- Close three viewing slots in the front of a placement head's sheet cover, so that one can still see in. The colour should match the machine's blue hood.
- Slots: upright, 5 wide and 27 long, with their middles at x = -12, 0 and 12 and z = 0.
- Cover: painted aluminium, flat inside. Its lower edge is at z = -20 and its side walls are at x = -32.5 and 32.5.
- A circuit board stands 6.9 mm behind the cover's inner face. Its components need most of that gap.
- The head accelerates at up to 50 m/s². Room air, 15 to 35 °C.
- The outside of the cover should stay smooth.
- Needed: 600 a year.

A flat pane behind the cover closes all three slots at once and leaves the outside smooth. Transparent blue acrylic sheet lets one see in and has the colour all through, and a laser cuts it without a tool.

The slots span 29 x 27 mm. At 40 x 34 mm the pane laps them by 5.5 mm at the sides and 3.5 mm above and below, which is room for glue. Its lower edge stays 3 mm inside the cover's.

At 1.5 mm thick it leaves 5.4 mm to the circuit board. It weighs 40 x 34 x 1.5 mm x 1.19 g/cm³ = 2.4 g, so 50 m/s² pulls on the glue with only 0.12 N. Screws would add heads outside for nothing. The corners have a 1 mm radius.

The model, in OpenSCAD:

```openscad
// Head window, drawn lying flat about the middle of the slots: x runs across the cover,
// y along its height (the brief's z), and z = 0 is the face glued to the cover.

$fn = 96;

width = 40;
length = 34;
t = 1.5;
corner = 1;

linear_extrude(height = t)
    offset(r = corner)
        square([width - 2 * corner, length - 2 * corner], center = true);
```
